This frame is the front face of a server power supply, and takes the pull when staff draw the module out. Taking x back from the case's front edge, y from its centre (far side positive) and z from its underside, it holds a snap-in C14 inlet for a 1 mm panel (cut-out 27.5 × 20 at y −23, z 64.5), two light holders (6.3 mm holes at y −20.5 and −30, z 48.8) and a handle on M3 screws at y ±34.5, z 29.5, each pulled with 100 N. Case screws (M3) arrive at x 6: on both sides, against y ±41.5, at z 19.5, 62 and 74.3, and on top at y 0, z 85. A latch leaf passes between y −24.5 and −8.5 with its underside at z 81.5, and needs a stop 4.6 mm lower; a lip of the cover comes down to z 81.3 between y −39.3 and −27. An M4 earth stud goes on the far side at x 12.5, z 66. The near side panel has a hook that reaches round the front corner to y −38.7, at x −1 to 0 and z 36.3 to 45; it goes in 5 mm higher and slides down. Cooling air leaves through the rest of the face, past a grille fixed behind it; 60,000 a year.

The face has to be thin for the inlet's snaps and still stiff, so I stamp it from 1 mm galvanised steel with flanges turned back all round. Seven extruded collars in the flanges take the case screws.

The flanges are 11 mm deep. Only the far one grows to 19 mm, to carry the earth stud's 4 mm hole. The near top edge is a separate ledge at z 81, just under the cover's lip.

Between ledge and top flange a notch lets the latch through. Its floor at z 76.9 is the latch's stop. That leaves a web of 2.4 mm above the inlet's cut-out.

One large window takes all the face that is left for air. It steps round the inlet and lights, and leaves solid tabs at both handle screws, from y ±28 outwards, since the pull bends the sheet there.

The model, in FreeCAD:

```python
"""Front frame."""

import math
import FreeCAD as App
import Part
from FreeCAD import Vector

WIDTH = 85
HEIGHT = 86
T, BEND_R = 1.0, 1.0  # sheet, inside radius of its bends
CORNER = T + BEND_R
SIDE = WIDTH / 2  # outside of the skins
INNER = SIDE - T  # outside of the flanges and laps behind them
GAP = 0.3
COLLAR_HIGH = 1.1  # all that the sheet gives: four turns of M3
FRONT_X, SKIRT_Z, WAIST_Z = 6, 74.3, 19.5
SKIRT_FRONT = (FRONT_X, SKIRT_Z)
WALL_FRONT = [(FRONT_X, 62), (FRONT_X, WAIST_Z)]
TOP_SCREW = (FRONT_X, 0, HEIGHT)
FACE = -T  # outside of the front frame
FLANGE_END, EARTH_FLANGE_END = 11, 19
LEDGE_Z, LEDGE_END, LEDGE_Y = 81, 6, -25.5
NOTCH_Y, NOTCH_Z = -6.2, 76.9  # the latch passes here, and stops on its floor
CORNER_GAP_Z = (67, 70)
HOOK_SLOT_Z = (36, 51)
HOOK_Y = -38.7
WINDOW = [(38, 81.5), (-4, 81.5), (-4, 52), (-13, 46), (-13, 38), (-28, 38), (-28, 19), (-38, 19),
          (-38, 5.5), (38, 5.5), (38, 20), (28, 20), (28, 39), (38, 39)]
INLET_Y, INLET_Z, INLET_CUT = -23, 64.5, (27.5, 20)  # IEC 60320 C14
LIGHT_Y, LIGHT_Z, LIGHT_HOLE = (-20.5, -30), 48.8, 6.3
EARTH = (12.5, 66)  # (x, z) of the earth stud
HANDLE_Z = 29.5
HANDLE_PITCH = 69
X_AXIS = Vector(1, 0, 0)


def flange(origin, normal, length, end):
    """A bend and its flange, from an edge of the face back to x = end, running along the normal."""
    x, c = FACE + CORNER, math.sqrt(0.5)
    origin, normal = Vector(*origin), Vector(*normal)
    outward = normal.cross(X_AXIS)

    def point(along, out):
        return origin + X_AXIS * along + outward * out

    outside = Part.Arc(point(FACE, 0), point(x - CORNER * c, CORNER * c), point(x, CORNER))
    inside = Part.Arc(point(x, BEND_R), point(x - BEND_R * c, BEND_R * c), point(FACE + T, 0))
    profile = Part.Wire([
        outside.toShape(),
        Part.makeLine(point(x, CORNER), point(end, CORNER)),
        Part.makeLine(point(end, CORNER), point(end, BEND_R)),
        Part.makeLine(point(end, BEND_R), point(x, BEND_R)),
        inside.toShape(),
        Part.makeLine(point(FACE + T, 0), point(FACE, 0)),
    ])
    return Part.Face(profile).extrude(normal * length)


def block(x, y, z):
    """A box between two values on each axis."""
    return Part.makeBox(*(abs(b - a) for a, b in (x, y, z)), Vector(min(x), min(y), min(z)))


def plate(points):
    """A sheet in the face, from the (y, z) of its corners."""
    outline = Part.makePolygon([Vector(FACE, y, z) for y, z in points + points[:1]])
    return Part.Face(outline).extrude(Vector(T, 0, 0))


def rounded(sheet, radius):
    """The sheet with its corners rounded."""
    return sheet.makeFillet(radius, [e for e in sheet.Edges if e.BoundBox.XLength > T / 2])


def face_hole(y, z, diameter):
    """A cutter for a round hole in the face."""
    return Part.makeCylinder(diameter / 2, T, Vector(FACE, y, z), X_AXIS)


half = INNER - CORNER
bottom, top = T + CORNER, HEIGHT - T - CORNER
ledge = LEDGE_Z - CORNER

frame = plate([(-half, bottom), (half, bottom), (half, top), (NOTCH_Y, top), (NOTCH_Y, NOTCH_Z),
               (LEDGE_Y, NOTCH_Z), (LEDGE_Y, ledge), (-half, ledge)])
frame = frame.multiFuse([
    flange((0, -half, ledge), (0, 0, -1), ledge - bottom, FLANGE_END),
    flange((0, half, bottom), (0, 0, 1), top - bottom, EARTH_FLANGE_END),
    flange((0, -half, bottom), (0, 1, 0), 2 * half, FLANGE_END),
    flange((0, half, top), (0, -1, 0), half - NOTCH_Y, FLANGE_END),
    flange((0, LEDGE_Y, ledge), (0, -1, 0), LEDGE_Y + half, LEDGE_END),
])
frame = frame.cut(block((FACE, FLANGE_END), (-SIDE, HOOK_Y), CORNER_GAP_Z))
frame = frame.cut(block((FACE, CORNER), (-SIDE, HOOK_Y + GAP), HOOK_SLOT_Z))

# openings in the face
window = rounded(plate(WINDOW), 2)
inlet_y, inlet_z = INLET_CUT[0] / 2, INLET_CUT[1] / 2
inlet = rounded(block((FACE, FACE + T), (INLET_Y - inlet_y, INLET_Y + inlet_y),
                      (INLET_Z - inlet_z, INLET_Z + inlet_z)), 1.5)
frame = frame.cut(window).cut(inlet)
for y in LIGHT_Y:
    frame = frame.cut(face_hole(y, LIGHT_Z, LIGHT_HOLE))
for y in (-HANDLE_PITCH / 2, HANDLE_PITCH / 2):
    frame = frame.cut(face_hole(y, HANDLE_Z, 3.4))

# for the clinched M4 earth stud
frame = frame.cut(Part.makeCylinder(4 / 2, T, Vector(EARTH[0], INNER, EARTH[1]), Vector(0, -1, 0)))

# extruded collars tapped M3
depth = T + COLLAR_HIGH
collars = [(Vector(x, side * INNER, z), Vector(0, -side, 0))
           for side in (-1, 1) for x, z in WALL_FRONT + [SKIRT_FRONT]]
collars.append((Vector(*TOP_SCREW) - Vector(0, 0, T), Vector(0, 0, -1)))
for start, inward in collars:
    frame = frame.fuse(Part.makeCylinder((3 + T) / 2, depth, start, inward))
    frame = frame.cut(Part.makeCylinder(3 / 2, depth, start, inward))

result = frame.removeSplitter()
Part.show(result)
```
